Design the endless track belt of a small crawler that shunts trailers on asphalt, gravel and grass. There are two on each machine, 2,000 a year.

- It runs round two equal wheels, 402.5 mm apart, with their axles 70 mm above ground.
- Each wheel has 30 grooves at 11.18 mm pitch, measured on a radius of 53.4 mm. They are 3.6 mm deep, 5.9 wide at the mouth and 3.9 at the floor. The wheel's rim has a radius of 51.9 mm.
- Flat discs, 150 mm apart, guide the belt's edges.
- Support rollers press on the lower run's inside, in two bands: 0 to 18.3 mm and 100 to 120 mm from the inner disc. These must stay smooth.
- Peak drive force is 2.8 kN, and the weight on the belt 2.4 kN.
- The machine steers by skidding, at up to 7 m/min.

Two wheel halves of 15 teeth and two straight runs of 36 make 102 teeth. I mould the belt in natural rubber round an endless spiral of 1 mm aramid cord, which lies on the 53.4 mm pitch radius and keeps the tooth pitch from stretching.

The teeth are 3.5 mm high and 78.5 wide, from 20 to 98.5 mm off the inner disc, so both roller bands stay smooth. With 15 teeth engaged, the peak force shears their roots at 2,800 / (15 × 78.5 × 5.5) = 0.43 MPa.

The belt is 149 mm wide, which leaves 1 mm between the discs. Its back lies at 60 mm radius, and lugs 10 mm high reach the ground at 70. They taper from 14 to 9 mm, which helps them out of the mould. There are 51 rows, one for every two teeth, each parted into three lugs. Every third row is turned end for end, which shifts its gaps by 11 mm and breaks up the grooves round the belt.

The model, in build123d:

```python
"""Belt. x along the track, y up, z outwards; the origin is midway between the axles and between the discs.
TOOTH_X and WHEEL_X0 count from the machine's middle, 68 mm inside the inner disc."""

import functools
import math
from build123d import *

TOOTH_PITCH = 11.18  # inner teeth, on the cord
WHEEL_TEETH, RUN_TEETH = 30, 36  # round a wheel and along one straight run
BELT_TEETH = WHEEL_TEETH + 2 * RUN_TEETH
AXLE_Y, AXLE_Z = RUN_TEETH * TOOTH_PITCH / 2, 70
BELT_W, BELT_INNER_R, BELT_BACK_R = 149, 52, 60
TOOTH_H, TOOTH_ROOT, TOOTH_TIP = 3.5, 5.5, 3.5
TOOTH_X = (88, 166.5)  # the rollers run on the smooth lanes either side
CORD_R, CORD_T, CORD_W = WHEEL_TEETH * TOOTH_PITCH / 2 / math.pi, 1, 145
LUG_H, LUG_ROOT, LUG_TIP, LUG_END_SLOPE = AXLE_Z - BELT_BACK_R, 14, 9, 1.2
LUG_LENGTHS, LUG_GAP = (49.5, 36, 38.5), 12.5  # every third row is turned end for end
LUG_START = 0.5  # in tooth pitches, from the front of the upper run
WHEEL_X0, WHEEL_W = 68, 150
BELT_X = WHEEL_X0 + WHEEL_W / 2


def belt_place(teeth):
    """On the wheels' centre line, so many tooth pitches from the front of the upper run; +y points out of the loop."""
    half = BELT_TEETH / 2
    turns, along = divmod(teeth % BELT_TEETH, half)
    wrap = max(along - RUN_TEETH, 0) * 360 / WHEEL_TEETH
    return Rot(0, 0, 180 * turns) * Pos(min(along, RUN_TEETH) * TOOTH_PITCH - AXLE_Y, 0) * Rot(0, 0, -wrap)


def tooth_outline(play=0.0):
    """An inner tooth of the belt, standing on +y."""
    tip, root = BELT_INNER_R - TOOTH_H - play, BELT_INNER_R + 1
    spread = (TOOTH_ROOT - TOOTH_TIP) / 2 * (TOOTH_H + 1) / TOOTH_H
    return [(-TOOTH_TIP / 2 - play, tip), (TOOTH_TIP / 2 + play, tip), (TOOTH_TIP / 2 + spread + play, root), (-TOOTH_TIP / 2 - spread - play, root)]


@functools.cache
def lug_row(turned):
    root = BELT_BACK_R - 1
    spread = (LUG_ROOT - LUG_TIP) / 2 * (LUG_H + 1) / LUG_H
    lengths = LUG_LENGTHS[::-1] if turned else LUG_LENGTHS
    with BuildPart() as row:
        with BuildSketch():
            Polygon((-LUG_TIP / 2 - spread, root), (LUG_TIP / 2 + spread, root), (LUG_TIP / 2, AXLE_Z), (-LUG_TIP / 2, AXLE_Z), align=None)
        extrude(amount=BELT_W / 2, both=True)
        with BuildSketch(Plane.YZ):  # two gaps part the row into three lugs
            with Locations((0, lengths[0] + LUG_GAP / 2 - BELT_W / 2), (0, BELT_W / 2 - lengths[2] - LUG_GAP / 2)):
                Polygon((root, LUG_END_SLOPE - LUG_GAP / 2), (AXLE_Z, -LUG_GAP / 2), (AXLE_Z, LUG_GAP / 2), (root, LUG_GAP / 2 - LUG_END_SLOPE), align=None)
        extrude(amount=LUG_ROOT, both=True, mode=Mode.SUBTRACT)
    return row.part


@functools.cache
def belt_teeth():
    with BuildSketch() as teeth:
        with Locations(*[belt_place(k + 0.5) for k in range(BELT_TEETH)]):
            Polygon(*tooth_outline(), align=None)
    return teeth.sketch


def belt_lugs():
    return [lug_row(k % 3 == 0).moved(belt_place(2 * k + LUG_START)) for k in range(BELT_TEETH // 2)]


def make_belt_cord():
    with BuildPart() as cord:
        with BuildSketch(Plane.XY.offset(-BELT_W / 2)):  # it starts at the inner edge, as in any raw-edged toothed belt
            SlotCenterToCenter(2 * AXLE_Y, 2 * CORD_R + CORD_T)
            SlotCenterToCenter(2 * AXLE_Y, 2 * CORD_R - CORD_T, mode=Mode.SUBTRACT)
        extrude(amount=CORD_W)
    return cord.part


with BuildPart() as belt:
    with BuildSketch():
        SlotCenterToCenter(2 * AXLE_Y, 2 * BELT_BACK_R)
        SlotCenterToCenter(2 * AXLE_Y, 2 * BELT_INNER_R, mode=Mode.SUBTRACT)
    extrude(amount=BELT_W / 2, both=True)
    with BuildSketch(Plane.XY.offset(TOOTH_X[0] - BELT_X)):
        add(belt_teeth())
    extrude(amount=TOOTH_X[1] - TOOTH_X[0])
    add(belt_lugs())
    add(make_belt_cord(), mode=Mode.SUBTRACT)

result = belt.part
```
